An aluminium plate stands 1.5 mm behind a live circuit board whose solder tails project 0.6 mm. This part lines the plate so that a bent tail or a pressed plate cannot cause a short. Measure x from the board's bracket end and y from its finger tips. The plate's flat area runs from x 0 to 266.7 and y 12.75 to 101.5, and on up to y 108.3 at the ends, before x 12.2 and beyond x 218.8.

Dimples 8.5 mm across rise from it to the board at (126 ± 32.5, 58.4 ± 22), (126 ± 22, 58.4 ± 32.5), x 52 and 200 with y 20.8, 58.4 and 93.6, and (250, 66). Four more stand near the corners, at (8.5, 17.7), (7, 103.2), (260, 17.7) and (260, 103.2). Power tails lie at x 250 to 258, y 76 to 92. It is warm there, and the material must not feed a flame. The yearly need is 100,000.

The job needs a thin, tough, flame-retardant sheet that stays put, so this is adhesive-backed polycarbonate film, V0 grade, cut on a steel-rule die.

At 0.25 mm it leaves 1.5 − 0.25 − 0.6 = 0.65 mm to the solder tails. Holes of 9 mm clear the fifteen inner dimples by 0.25 mm all round.

The four corner dimples are avoided by the outline, which saves holes close to an edge. The film starts at x = 15 and ends at 253, with a tongue on to 264 between y 24 and 97 that covers the power tails. The long edges lie at least 0.45 and 0.3 mm inside the plate's flat area.

The narrowest web, between a hole and a long edge, is 3.1 mm, so the film can be peeled and laid without tearing. Corners have a 1.5 mm radius.

CAD program (CadQuery, mm):

```python
"""Insulator."""

import cadquery as cq

MIDDLE = 58.4  # y of the centre of the ring of eight dimples
FRAME_SCREWS = [(x, y) for x in (52, 200) for y in (20.8, MIDDLE, 93.6)] + [(250, 66)]
FILM_T = 0.25
GPU_X = 126
RING_LINE = 32.5
RING_SCREWS = [(GPU_X + i * a, MIDDLE + j * b) for a, b in ((RING_LINE, 22), (22, RING_LINE)) for i in (-1, 1) for j in (-1, 1)]

FILM_EDGE = [(15, 13.2), (253, 13.2), (253, 24), (264, 24), (264, 97), (253, 97), (253, 101.2), (15, 101.2)]
FILM_HOLES, FILM_HOLE = RING_SCREWS + FRAME_SCREWS, 9

film = (
    cq.Workplane("XY")
    .polyline(FILM_EDGE)
    .close()
    .extrude(FILM_T)
    .edges("|Z")
    .fillet(1.5)
    .faces(">Z")
    .workplane(origin=(0, 0, 0))
    .pushPoints(FILM_HOLES)
    .hole(FILM_HOLE)
)

result = film
```
